- Closes the open left side of a display post and presses on one face of the glass pane. Comes off to the left for access to the leads inside.
- Datum: post's middle at floor level; x forward, y left, z up, mm.
- Post: steel channel, 60 wide (x = ±30), right face at y = -35. On the left it has only a flange along its rear edge, 22 wide, outer face at y = 32.3, with M4 threads at x = -16, z = 360 to 1690 in steps of 190.
- Pane: enters from the front, centred on y = 0, 6 thick above z = 514; below that its left face steps back by 2. Foam strips 10 wide grip it close behind the post's front: 6 thick squeezed to 4, and 9 squeezed to 6 at the step.
- Below: deck top at z = 330. Above: bar underside at z = 1724, its left side at y = 35. Two M5 screws come down through the bar at x = -17 and 5, y = 21, into a threaded steel lug, 35 x 20 and 7.94 thick, that is welded inside the cover's top. The post's flange is notched for it.
- Visitors lean on post and pane. The face is in full view.
- 200 a year.

The cover supplies the post's left face, the left part of its front, and a lip for the foam. That is one 2.66 mm S235 sheet, laser-cut, with two bends along its length; the lip is bent first, then the corner.

The left face lies over the post's flange, so its outside comes to y = 35, flush with the bar above. The lip's face is at y = 7, which leaves 4 mm beside the pane, and 6 mm where it steps back, for the squeezed foam. The lip is 16 mm deep; after the bend 10.7 mm of it is flat, enough for the 10 mm strip.

Eight countersunk M4 screws hold it to the flange, and the bar's two M5 screws hold the lug at its top. All ten come out before the cover does; the bar's two are under its lid. Each countersink is 8.96 mm wide and 2.2 mm deep, so it stays within the sheet and the heads lie flush. The cover runs from z = 330.6 to 1724. The 0.6 mm at the foot is a seam over the deck.

The part in CadQuery (millimetres):

```python
"""Post cover: the bent sheet, without its welded lug. Here the post's middle is at x = -321; y and z are as in the brief."""

import cadquery as cq

POST_T = 2.66
CLEAR = {3: 3.4, 4: 4.5, 5: 5.5, 6: 6.6, 8: 9}  # clearance holes for metric screws
SEAM = 0.6  # gap round a flush cover
SINK_D = {3: 6.72, 4: 8.96}  # countersinks for ISO 10642
DECK_Z = 330
HEIGHT = 1745
POST_X, POST_W, POST_DEEP = -321, 60, 70
POST_BACK, POST_FRONT = POST_X - POST_W / 2, POST_X + POST_W / 2
BAR_H = 21
BAR_Z = HEIGHT - BAR_H
JAW_Y = 7
JAW_L = 16
POST_SCREW_X, POST_SCREW_Z, POST_SCREW_STEP, POST_SCREW_COUNT = -337, 360, 190, 8

POST_SCREW_HEIGHTS = [POST_SCREW_Z + k * POST_SCREW_STEP for k in range(POST_SCREW_COUNT)]

BEND_R = 2 * POST_T  # outside radius: an inside radius of one thickness, plus the sheet
COVER_Y = POST_DEEP / 2

cover = (
    cq.Workplane("XY", origin=(0, 0, DECK_Z + SEAM))
    # outside of the bent sheet
    .moveTo(POST_FRONT - JAW_L, JAW_Y)
    .lineTo(POST_FRONT - BEND_R, JAW_Y)
    .tangentArcPoint((POST_FRONT, JAW_Y + BEND_R), relative=False)
    .lineTo(POST_FRONT, COVER_Y - BEND_R)
    .tangentArcPoint((POST_FRONT - BEND_R, COVER_Y), relative=False)
    .lineTo(POST_BACK + POST_T, COVER_Y)
    # and back along the inside
    .lineTo(POST_BACK + POST_T, COVER_Y - POST_T)
    .lineTo(POST_FRONT - BEND_R, COVER_Y - POST_T)
    .tangentArcPoint((POST_FRONT - POST_T, COVER_Y - BEND_R), relative=False)
    .lineTo(POST_FRONT - POST_T, JAW_Y + BEND_R)
    .tangentArcPoint((POST_FRONT - BEND_R, JAW_Y + POST_T), relative=False)
    .lineTo(POST_FRONT - JAW_L, JAW_Y + POST_T)
    .close()
    .extrude(BAR_Z - DECK_Z - SEAM)
)

cover = (
    cover.copyWorkplane(cq.Workplane("ZX", origin=(0, COVER_Y, 0)))
    .pushPoints([(z, POST_SCREW_X) for z in POST_SCREW_HEIGHTS])
    .cskHole(CLEAR[4], SINK_D[4], 90, depth=2 * POST_T)
)

result = cover
```
